Four motor leads leave sideways through a notch in a cast housing. A tug on them must not reach the solder joints inside. Depths run from the stator's rear face toward the housing's floor; radii are from the motor's axis.

- Notch: 9.53 mm wide at depth 0 and 8.7 at its floor, depth 7.9.
- Housing wall: at depth 0 its outer face is at radius 21.1 and its inner face at 19.9. Toward the floor they lean inward, by 1° and 2°.
- Leads: 1.0 mm thick, 1.8 apart, centres at depth 6.7. They come soldered to a board whose edge is at radius 18.5.
- An insulator rim lies below depth 2.4. Its face is at radius 19.1 across the notch and 19.5 beside it.
- The piece goes in first, then the board with its leads, then the housing, moved along the axis.
- Adhesive may be used after closing.
- 30,000 a year.

The assembly order shapes this piece. The leads arrive already soldered, so they must drop in from the open side, and the housing must close over them.

It is a wedge moulded in PA6-GF30, with sides leaning 3° like the notch and 0.25 mm of play across its width. It runs from radius 19.4 to 21.1, level with the outer wall at depth 0. Four open slots, 1.1 mm wide, take the leads, and the housing's floor closes them.

Ears 12 mm wide and 0.9 thick stand behind the wall and overlap the notch's edges by more than 1 mm a side. Between the board and the wall the piece can shift by 0.26 mm, and with the leads bonded to it alone, a pull would load the solder joints before the ears bear. So after closing, adhesive must fill the slots up to the housing's floor and the gaps beside the wedge. It fixes the leads to the piece and the piece to the housing, and a pull then goes through the bond and the ears into the casting. The ears start at depth 2.6, just clear of the insulator's rim, and stop 0.25 mm short of the board.

The mould parts at the face of the ears, and blades in its core half form the slots.

The model, in CadQuery:

```python
"""Lead guide. z points outward from the motor's axis, y from the stator's rear face toward the housing's floor. The leads drop into open slots, which the housing closes.
The ears bear behind the housing's wall, and leads and guide are bonded in once the housing is on: a pull goes into the housing, not the board."""

import cadquery as cq
from math import radians, tan

FRAME = 42.2
REAR_L = 9.7
REAR_FLOOR = 1.8
LEAD_IN = 0.3
NOTCH_W = 8.7
NOTCH_DRAFT = 3
NOTCH_MOUTH = NOTCH_W + 2 * (REAR_L - REAR_FLOOR) * tan(radians(NOTCH_DRAFT))
WIRE_PIN_H = 5.4
BOARD_Z = WIRE_PIN_H
BOARD_T = 0.8
BOARD_TO = 18.5
LEAD_D, LEAD_SLOT, LEAD_PITCH = 1, 1.1, 1.8  # AWG 26 in cross-linked PVC, 105 C
LEAD_Z = BOARD_Z + BOARD_T + LEAD_D / 2
LEAD_PLACES = [(k - 1.5) * LEAD_PITCH for k in range(4)]
GUIDE_PLAY = 0.25
GUIDE_W, GUIDE_H, GUIDE_FROM, GUIDE_TO = NOTCH_MOUTH - GUIDE_PLAY, REAR_L - REAR_FLOOR - GUIDE_PLAY, 19.4, FRAME / 2
EAR_W, EAR_FROM, EAR_TO, EAR_LOW, EAR_HIGH = 12, BOARD_TO + GUIDE_PLAY, 19.65, 2.6, 6.8

foot = GUIDE_W / 2
top = foot - GUIDE_H * tan(radians(NOTCH_DRAFT))
wedge = (
    cq.Sketch()
    .polygon([(-foot, 0), (foot, 0), (top, GUIDE_H), (-top, GUIDE_H), (-foot, 0)])
    .vertices()
    .fillet(LEAD_IN)
)

ears = (
    cq.Workplane("XY", origin=(0, EAR_LOW, EAR_FROM))
    .box(EAR_W, EAR_HIGH - EAR_LOW, EAR_TO - EAR_FROM, centered=(True, False, False))
    .edges("|Z")
    .fillet(LEAD_IN)
)
above_ear_low = cq.Workplane("XY", origin=(0, EAR_LOW, EAR_FROM)).box(
    EAR_W, GUIDE_H, EAR_TO - EAR_FROM, centered=(True, False, False)
)
back = (
    cq.Workplane("XY", origin=(0, 0, EAR_FROM))
    .placeSketch(wedge)
    .extrude(EAR_TO - EAR_FROM)
    .intersect(above_ear_low)
    .union(ears)
)
slots = (
    cq.Workplane("XY", origin=(0, 0, EAR_FROM))
    .pushPoints([(v, GUIDE_H) for v in LEAD_PLACES])
    .slot2D(2 * (GUIDE_H - LEAD_Z) + LEAD_SLOT, LEAD_SLOT, 90)
    .extrude(GUIDE_TO - EAR_FROM)
)
guide = (
    cq.Workplane("XY", origin=(0, 0, GUIDE_FROM))
    .placeSketch(wedge)
    .extrude(GUIDE_TO - GUIDE_FROM)
    .union(back)
    .cut(slots)
)

result = guide
```
